- Softens the end of a robot elbow's swing, once for each direction. A metal slider pushes one end, and the other rests against a fixed wall.
- Datum: the joint axis and the floor that the pad lies on.
- Slider's end at 36° and fixed wall at 60° from the stop's middle, both radial; both are 13 mm high.
- Outer wall: 46.7 mm radius. Inner wall: 36 mm radius for the lowest millimetre, 35 mm above.
- Free height above the slider's ends: 7.5 mm.
- Energy: about 7 J in the worst crash, with a force of 5 kN at most.
- It may be replaced after a crash.
- Traces of grease. 600 a year, two per arm.

Seven joules in so small a room needs a stiff elastomer: TPU of 70 Shore D. I reckon on 4.5 J/cm³ when it is shortened by a quarter, a value still to be tested.

Filling the 24° between slider and wall at the full 13 mm height, with radii of 37 and 45.5 mm, gives 1.9 cm³. The crash then brings 3.7 J/cm³, so the pad shortens by less than a quarter of its 17 mm. At about 31 N/mm² over 8.5 × 13 mm it pushes with 3.4 kN, below the limit.

Rubber-like material hardly changes volume, so it must be free to bulge. The radii leave 1.2 mm outside and at least 1 mm inside, and the top is open.

The ends are radial and lie flat on both neighbours. The pad is milled from sheet, because a mould would not pay for so simple an outline, and is glued at one end only so that it is never stretched.

CAD program (FreeCAD, mm):

```python
"""Elbow pad."""

import FreeCAD as App
import Part
from FreeCAD import Vector

BLOCK_H = 25
BLOCK_SEAT_ARC = 60
BLOCK_FLOOR = 12
PAD_INNER, PAD_OUTER, PAD_T = 37, 45.5, BLOCK_H - BLOCK_FLOOR
ELBOW_SLIDER_ARC = 36  # angle to each side of the middle


def sector(inner, outer, start, stop, height):
    """Part of a ring, between two angles."""
    wedge = Part.makeCylinder(outer, height, Vector(0, 0, 0), Vector(0, 0, 1), stop - start)
    part = wedge.cut(Part.makeCylinder(inner, height))
    return part.rotated(Vector(0, 0, 0), Vector(0, 0, 1), start)


pad = sector(PAD_INNER, PAD_OUTER, ELBOW_SLIDER_ARC, BLOCK_SEAT_ARC, PAD_T)

result = pad
Part.show(result)
```
